- One of two upright plates, 10 mm apart, that form the frame of a small solar toy car. Pupils should see the gears through it.
- Datum: rear axle centre, x forward, y up. The floor is 15 mm below.
- 2 mm shafts turn at (0, 0), (-3, 13.98) and (55, 2).
- Motor, on one plate only: axis (12.55, 13.7), 6.5 mm boss, two M2 threads 17 mm apart along x.
- Posts between the plates at (-21.5, 19) and (36, 15), each taking a 2.2 mm screw.
- A 28 mm long panel lies across both plates from x = 33.4, its underside at y = 22.5, on a 1.5 mm pad. Two 0.8 mm leads cross the plates under its rear edge.
- Load: 25 N down through the panel, or 50 N if a hand presses to one side.
- Room: x from -38 to 70.
- 20,000 a year. No tooling money for this piece.

With no tooling money and a need to see through it, I laser-cut the plate from 2 mm transparent acrylic. One pattern serves both sides, and the second plate simply leaves its motor holes empty.

All the holes come from one cut, so it fixes the gear centres. The shafts get 2.2 mm holes, which still run freely if the cut varies a little. The boss gets 6.6 mm, close enough to place the motor, and the screws get 2.3 mm.

The front axle takes most of the 25 N, about 21.5 N. On a 2 x 2 mm bearing area that is 5.4 MPa, or 12.5 MPa if 50 N comes down right above it. Both are light for acrylic. Both feet reach 5.5 mm below their axle centres, leaving 4.4 mm of material under each hole.

The top edge steps down 1.5 mm from x = 31 to 61.5. The pad fills that depth, and the leads pass behind it. An arch between the feet takes out about 1 g. The corners of the ends and feet are rounded by 2 or 3 mm for small hands.

CAD program (build123d, mm):

```python
"""Side plate."""

import math
from build123d import *

RUN_HOLE = 2.2
MODULE = 0.5
MOTOR_TEETH, LARGE_TEETH = 16, 46
SMALL_TEETH = 12
AXLE_TEETH = 45  # its rim stands out into the arch and clears the floor by 3.4
MESH_PLAY = 0.05  # added to each centre distance
FIRST_CENTRES = MODULE * (MOTOR_TEETH + LARGE_TEETH) / 2 + MESH_PLAY
SECOND_CENTRES = MODULE * (SMALL_TEETH + AXLE_TEETH) / 2 + MESH_PLAY
PLATE_T = 2
PLATE_REAR, PLATE_FRONT, PLATE_TOP = -26, 66, 22.5
REAR_FOOT, FRONT_FOOT = -5.5, -3.5
ARCH_REAR, ARCH_FRONT, ARCH_TOP = 10.5, 49, 6
TAIL_CUT = 7.5
CORNER_R, FRONT_R = 2, 3
SEAT_REAR, SEAT_LENGTH, SEAT_DEPTH = 31, 30.5, 1.5  # the panel's seat in the top edge
FRONT_AXLE = (55, 2)
GEAR_SHAFT_X, MOTOR_HEIGHT = -3, 13.7
GEAR_SHAFT = (GEAR_SHAFT_X, math.sqrt(SECOND_CENTRES**2 - GEAR_SHAFT_X**2))
MOTOR = (GEAR_SHAFT_X + math.sqrt(FIRST_CENTRES**2 - (GEAR_SHAFT[1] - MOTOR_HEIGHT) ** 2), MOTOR_HEIGHT)
SPACERS = [(-21.5, 19), (36, 15)]
BOSS_HOLE = 6.6  # pilots the 6.5 boss of a size 300 motor, and so sets the first mesh
MOTOR_SCREW_HOLE = 2.3
FRAME_SCREW_HOLE = 2.3  # close on the ST2.2 screws, which line the two plates up
MOTOR_HOLE_CIRCLE = 17

seat_front, seat_floor = SEAT_REAR + SEAT_LENGTH, PLATE_TOP - SEAT_DEPTH
corners = [  # x, y, radius
    (PLATE_REAR, PLATE_TOP, CORNER_R), (PLATE_REAR, REAR_FOOT + TAIL_CUT, CORNER_R), (PLATE_REAR + TAIL_CUT, REAR_FOOT, CORNER_R),
    (ARCH_REAR, REAR_FOOT, CORNER_R), (ARCH_REAR, ARCH_TOP, 0), (ARCH_FRONT, ARCH_TOP, FRONT_R), (ARCH_FRONT, FRONT_FOOT, FRONT_R),
    (PLATE_FRONT, FRONT_FOOT, FRONT_R), (PLATE_FRONT, PLATE_TOP, FRONT_R),
    (seat_front, PLATE_TOP, 0), (seat_front, seat_floor, 0), (SEAT_REAR, seat_floor, 0), (SEAT_REAR, PLATE_TOP, 0),
]
with BuildPart() as plate:
    with BuildSketch() as outline:
        Polygon(*[corner[:2] for corner in corners], align=None)
        for x, y, radius in corners:
            if radius:
                fillet(outline.vertices().sort_by_distance((x, y, 0))[0], radius)
    extrude(amount=PLATE_T)
    with Locations((0, 0), GEAR_SHAFT, FRONT_AXLE):
        Hole(RUN_HOLE / 2)
    with Locations(*SPACERS):
        Hole(FRAME_SCREW_HOLE / 2)
    with Locations(MOTOR):  # face of a size 300 motor
        Hole(BOSS_HOLE / 2)
        with PolarLocations(MOTOR_HOLE_CIRCLE / 2, 2):
            Hole(MOTOR_SCREW_HOLE / 2)

result = plate.part
```
